- Job: closes the service opening in the flat roof of a robot's shoulder, under the swinging upper arm.
- Datum: the base's turning axis on the roof; x forward.
- Opening: a 100 mm round hole on the axis, and a 60 mm wide slot from it to the roof's rear edge at x -54. A separate rear cover meets the roof there.
- The roof ends in front at x 52, where it slopes down.
- M4 threads: at (-28, ±50) and (22, ±55).
- Upper arm: in the worst overrun it comes down to 2.8 mm above the roof at x 51, and 11 mm above it at x 22. Stop ribs sweep past 72 mm to the left of the middle.
- IP40, dry; it is seen from above, and opened to reach cables.
- 600 a year.

Height decides this part. At the front edge only 2.8 mm is free in the worst case, so a moulded lid with a rim is out and even 3 mm sheet would be struck. Flat 2 mm steel leaves 0.8 mm.

The blank is laser-cut from DC01, deburred and powder coated. It needs no bend, because four screws hold it flat on the roof.

The front edge is at x 51, just behind the slope. It overlaps the round hole by only 1 mm there, because the roof is just 2 mm wide between the hole and the slope. At the sides the overlap is about 11 mm. The half width of 63 mm keeps clear of the stop ribs. Toward the rear the plate narrows to 70 mm, 5 mm beyond the slot on each side, and ends at x -53.5, half a millimetre short of the rear cover's joint.

Button heads at x 22 rise 4.2 mm above the roof, under the 11 mm that is free.

CAD program (OpenSCAD, mm):

```openscad
// Arm 1 top cover.

$fn = 96;

eps = 0.1;

CLEARANCE = 4.5;  // M4
SHEET = 2;
ARM1_REAR = -54;
ARM1_BROW = 52;
ARM1_LID_HOLES = [[-28, 50], [22, 55]];

function unit(v) = v / norm(v);

// The centre of the arc of radius r that rounds corner p between its neighbours a and b.
function arc_centre(p, a, b, r) =
    let (u = unit(a - p), v = unit(b - p))
    p + (u + v) * r / abs(cross(u, v));

function xy(c) = [c[0], c[1]];

// A convex polygon; the third number at a corner is its radius.
module outline(corners) {
    n = len(corners);
    hull()
        for (i = [0 : n - 1])
            translate(arc_centre(xy(corners[i]),
                                 xy(corners[(i + n - 1) % n]),
                                 xy(corners[(i + 1) % n]),
                                 corners[i][2]))
                circle(r = corners[i][2]);
}

module symmetric(half) {
    outline(concat(half, [for (i = [len(half) - 1 : -1 : 0])
        [half[i][0], -half[i][1], half[i][2]]]));
}

difference() {
    linear_extrude(SHEET)
        symmetric([[ARM1_BROW - 1, 63, 4], [-32, 60, 12], [ARM1_REAR + 0.5, 35, 3]]);

    for (p = ARM1_LID_HOLES, s = [1, -1])
        translate([p[0], s * p[1], -eps])
            cylinder(d = CLEARANCE, h = SHEET + 2 * eps);
}
```
